This is one of the two levers of a hand-squeezed welding earth clamp; a spring shuts the jaws. Positions are from the pivot axis, which lies 28 mm from the lever's back.

- The other lever turns between this one's ears and is 35 mm wide there. Its handle is 27 mm wide, and the two handles' edges must meet as the open stop despite 0.8 mm of side shift.
- Pivot pin: 5.5 mm, stepping down to 4.6 mm in the far ear.
- Jaw: an M8 bolt through the back, 69.3 mm ahead, holds a contact 27 mm wide that must not turn.
- An oval grommet for a 35 × 12 mm slot, centred 5 mm ahead, passes the cable through the back.
- The spring pushes on the inside of the back, 28 mm behind, with 280 N.
- Loads: 96 N at the contact, 81 mm ahead; 79 N at the handle tip, 99 mm behind; a 250 N squeeze on the stop.
- Workshop damp and spatter; 50,000 a year.

Jaw, ears and handle all have to stand off one back, so I make the lever as a single channel: blanked from 1.52 mm S355, formed in a U-die and zinc plated.

79 N at the tip bends the channel with 79 × 71 = 5.6 Nm where the spring pushes. It is about 9.4 mm deep there, which keeps the stress near 80 MPa.

The width follows the neighbours. At the ears it is 38.4 mm outside, leaving 0.2 mm each side of the other lever. At the jaw it narrows to 31 mm, so the walls stand about 0.5 mm from the contact and stop it turning. The handle is 27.9 mm wide: its edges overlap the other's by about 1 mm when centred, and one side still lands when the tips shift.

The near pivot hole is 5.65 mm and the far one 4.7 mm, both pierced after forming so that they line up. Each jaw edge has two rounded lobes; the rear one bears on deep or round work.

CAD program (CadQuery, mm):

```python
"""Outer lever. x runs from the pivot axis to the handle, so that ahead is -x; z runs from the outside of the back into the channel."""

from math import radians, sin, tan
import cadquery as cq

SHEET = 1.52  # 16 gauge, of a cold-forming S355: a 400 N grip against the open stop gives 160 MPa
JAW_W, INNER_W, EAR_PLAY, TAPER_X = 31, 35, 0.2, (-52, -24)  # both jaws have one width; the channels widen to take the coil
OUTER_W = INNER_W + 2 * (SHEET + EAR_PLAY)
OUTER_GRIP_W = 27.9
NOSE, TIP, PIVOT_Z = -87.5, 99, 28
BACK_ROWS = [  # x, rise of the back, share of the narrowing to the grip, corner radius
    (30, 0, 0, 3.8), (39, 1, 0.3, 4.2), (48, 2.3, 0.7, 4.6), (57, 3.3, 0.95, 5), (66, 3.7, 1, 5),
    (75, 3.4, 1, 5), (84, 2.6, 1, 5), (93, 1.4, 1, 5), (102, -0.1, 1, 5)]
JAW_Z, ROOT_R = 7, 0.8
NOSE_R, NOSE_LOBE_Z = 5.2, 5.8
LOBE_X, LOBE_Z, LOBE_R, LOBE_LEAN = -58.7, 10.3, 4.6, 10
EAR_R, EAR_LEAN, THROAT_R, FRONT_THROAT_Z, REAR_THROAT_Z = 8.5, 18, 15, 10.7, 8.5
BELLY_X, BELLY_Z, BELLY_R, TIP_Z, TIP_R = 70, 12.5, 250, 10.3, 9
BOLT_X, BOLT_HOLE = -69.3, 8.4
SLOT_X, SLOT_L, SLOT_W = -5, 35, 12  # cable slot in the outer lever
RIVET_D = 5.5
STUB_D = 4.6
PIVOT_HOLE, STUB_HOLE = RIVET_D + 0.15, STUB_D + 0.1


def rounded(corners):
    """A closed wire through corners (x, y) or (x, y, radius)."""
    face = cq.Face.makeFromWires(cq.Wire.makePolygon([cq.Vector(*c[:2]) for c in corners], close=True))
    for x, y, radius in (c for c in corners if len(c) == 3):
        corner = min(face.Vertices(), key=lambda v: (v.Center() - cq.Vector(x, y)).Length)
        face = face.fillet2D(radius, [corner])
    return face.outerWire()


def peak(x, z, radius, lean, front_z, rear_z, root_r):
    """Corners of a round-topped lobe about (x, z), with leaning flanks."""
    apex, slope = z + radius / sin(radians(lean)), tan(radians(lean))
    return [(x + (apex - rear_z) * slope, rear_z, root_r), (x, apex, radius), (x - (apex - front_z) * slope, front_z, root_r)]


def side_outline(width):
    """A lever seen from the side: handle, ear, rear lobe and nose lobe, extruded to width on either side."""
    side = rounded([(NOSE, -SHEET), (TIP, -SHEET), (TIP, TIP_Z, TIP_R), (BELLY_X, BELLY_Z, BELLY_R),
                    *peak(0, PIVOT_Z, EAR_R, EAR_LEAN, FRONT_THROAT_Z, REAR_THROAT_Z, THROAT_R),
                    *peak(LOBE_X, LOBE_Z, LOBE_R, LOBE_LEAN, JAW_Z, JAW_Z, ROOT_R),
                    (NOSE + NOSE_R, JAW_Z), (NOSE, NOSE_LOBE_Z)])
    return (
        cq.Workplane("XZ", origin=(0, width, 0))
        .placeSketch(cq.Sketch().face(side))
        .extrude(2 * width)
        .moveTo(NOSE + NOSE_R, NOSE_LOBE_Z)
        .circle(NOSE_R)
        .extrude(2 * width)
        .edges("|Y")
        .edges(cq.selectors.NearestToPointSelector((NOSE + 2 * NOSE_R, 0, JAW_Z)))
        .fillet(ROOT_R)
    )


def channel_rows(width, grip):
    """The channel from the nose to the tip: x, width, rise of the back, corner radius."""
    handle = [(x, width + (grip - width) * share, rise, radius) for x, rise, share, radius in BACK_ROWS]
    return [(x, w, *handle[0][2:]) for x, w in ((NOSE - 3, JAW_W), (TAPER_X[0], JAW_W), (TAPER_X[1], width))] + handle


def trough(width, grip, inset=0, height=50):
    """The solid that a lever's sheet wraps: its outside, or with inset = SHEET its inside."""
    sections = []
    for x, across, rise, radius in channel_rows(width, grip):
        half = across / 2 - inset
        corners = [(-half, rise + inset, radius - inset), (half, rise + inset, radius - inset), (half, height), (-half, height)]
        sections.append(rounded(corners).moved(cq.Location(cq.Plane.named("YZ", origin=(x, 0, 0)))))
    front = cq.Solid.makeLoft(sections[:1 - len(BACK_ROWS)], True)
    handle = cq.Solid.makeLoft(sections[-len(BACK_ROWS):])
    return cq.Workplane(obj=front).union(cq.Workplane(obj=handle))


def lever(width, grip, far_hole):
    outside, inside = trough(width, grip), trough(width, grip, SHEET)
    bolt_hole = cq.Workplane("XY", origin=(BOLT_X, 0, -50)).circle(BOLT_HOLE / 2).extrude(100)
    part = side_outline(width).intersect(outside).cut(inside).cut(bolt_hole)
    for hole, side in ((PIVOT_HOLE, -1), (far_hole, 1)):
        part = part.cut(cq.Workplane("XZ").moveTo(0, PIVOT_Z).circle(hole / 2).extrude(side * width))
    return part


channel = lever(OUTER_W, OUTER_GRIP_W, STUB_HOLE)
slot = cq.Workplane("XY").center(SLOT_X, 0).slot2D(SLOT_L, SLOT_W).extrude(SHEET)

result = channel.cut(slot)
```
